- First gear of an electric hand, on the motor's shaft.
- Shaft: 3 mm across, standing 8 mm clear of the frame plate, with a flat 0.3 mm deep along its last 3.5 mm. The motor's small bearings must not take a pressing force.
- Mate: a brass wheel with 60 teeth, module 0.5, 20°, profile shift −0.3, 3 mm wide, 18 mm between centres. It starts 1.3 mm above the plate. Ratio 5:1.
- Torque: 26 mN m at the current limit, 33 mN m when the hand is forced open; about 6,200 rpm unloaded, both directions.
- It must come off again if the motor is replaced.
- 100 a year.

The load is light: 33 mN m on a 3 mm pitch radius is 11 N, about 25 MPa in the teeth. Free-cutting stainless 303 carries that unhardened, and runs well against brass.

The ratio gives 12 teeth, with a profile shift of +0.3 against undercutting. The root circle is then 5.05 mm, and round a 3.03 mm bore there remains 1 mm of wall. That is too thin for a set screw, and a press fit would load the motor's bearings. So the pinion slides on and is bonded; warmed, it comes off again.

Only 3 mm of the face meshes, but I make the pinion 7 mm long for the bond. It fills the shaft from its end to 1 mm above the plate, and the glue, not counting the shaft's flat and the bore's lead-ins, sees only about 0.4 MPa. Bore and rim are turned in one chucking, then the teeth are hobbed.

The model, in FreeCAD:

```python
"""Motor pinion. Z runs outward along the shaft; z = 0 is the pinion's inner end, 1 mm above the frame plate."""

import math
import FreeCAD as App
import Part
from FreeCAD import Vector


def polar(radius, angle):
    return Vector(radius * math.cos(math.radians(angle)), radius * math.sin(math.radians(angle)), 0)


LEAD_IN = 0.3
SLIP = 0.03
FINE = 0.5
PINION_TEETH = 12
SHIFT = 0.3
BACKLASH = 0.04


def gear(module, teeth, shift):
    """A 20 degree involute outline with a tooth on +X."""
    pitch, pressure = module * teeth / 2, math.radians(20)
    base, tip, root = pitch * math.cos(pressure), pitch + module * (1 + shift), pitch - module * (1.25 - shift)
    thick = module * (math.pi / 2 + 2 * shift * math.tan(pressure)) - BACKLASH

    def involute(a):
        return math.tan(a) - a

    def half(r):
        return math.degrees(thick / 2 / pitch + involute(pressure) - involute(math.acos(min(base / r, 1))))

    def at(r, side, k):
        return polar(r, 360 * k / teeth + side * half(r))

    start, edges = max(base, root), []
    middle = (start + tip) / 2
    for k in range(teeth):
        if root < base:
            edges.append(Part.makeLine(at(root, -1, k), at(base, -1, k)))
        edges.append(Part.Arc(at(start, -1, k), at(middle, -1, k), at(tip, -1, k)).toShape())
        edges.append(Part.makeLine(at(tip, -1, k), at(tip, 1, k)))
        edges.append(Part.Arc(at(tip, 1, k), at(middle, 1, k), at(start, 1, k)).toShape())
        if root < base:
            edges.append(Part.makeLine(at(base, 1, k), at(root, 1, k)))
        edges.append(Part.makeLine(at(root, 1, k), at(root, -1, k + 1)))
    return Part.Face(Part.Wire(edges))


MOTOR_PINION_BORE = 3 + SLIP
MOTOR_PINION_WIDTH = 7

wheel = gear(FINE, PINION_TEETH, SHIFT).extrude(Vector(0, 0, MOTOR_PINION_WIDTH))

# Reamed bore, with a lead-in at each end
radius = MOTOR_PINION_BORE / 2
proud = 0.01
wheel = wheel.cut(Part.makeCylinder(radius, MOTOR_PINION_WIDTH + 2 * proud, Vector(0, 0, -proud)))
wheel = wheel.cut(Part.makeCone(radius + LEAD_IN + proud, radius, LEAD_IN + proud, Vector(0, 0, -proud)))
wheel = wheel.cut(Part.makeCone(radius, radius + LEAD_IN + proud, LEAD_IN + proud,
                                Vector(0, 0, MOTOR_PINION_WIDTH - LEAD_IN)))

result = wheel
Part.show(result)
```
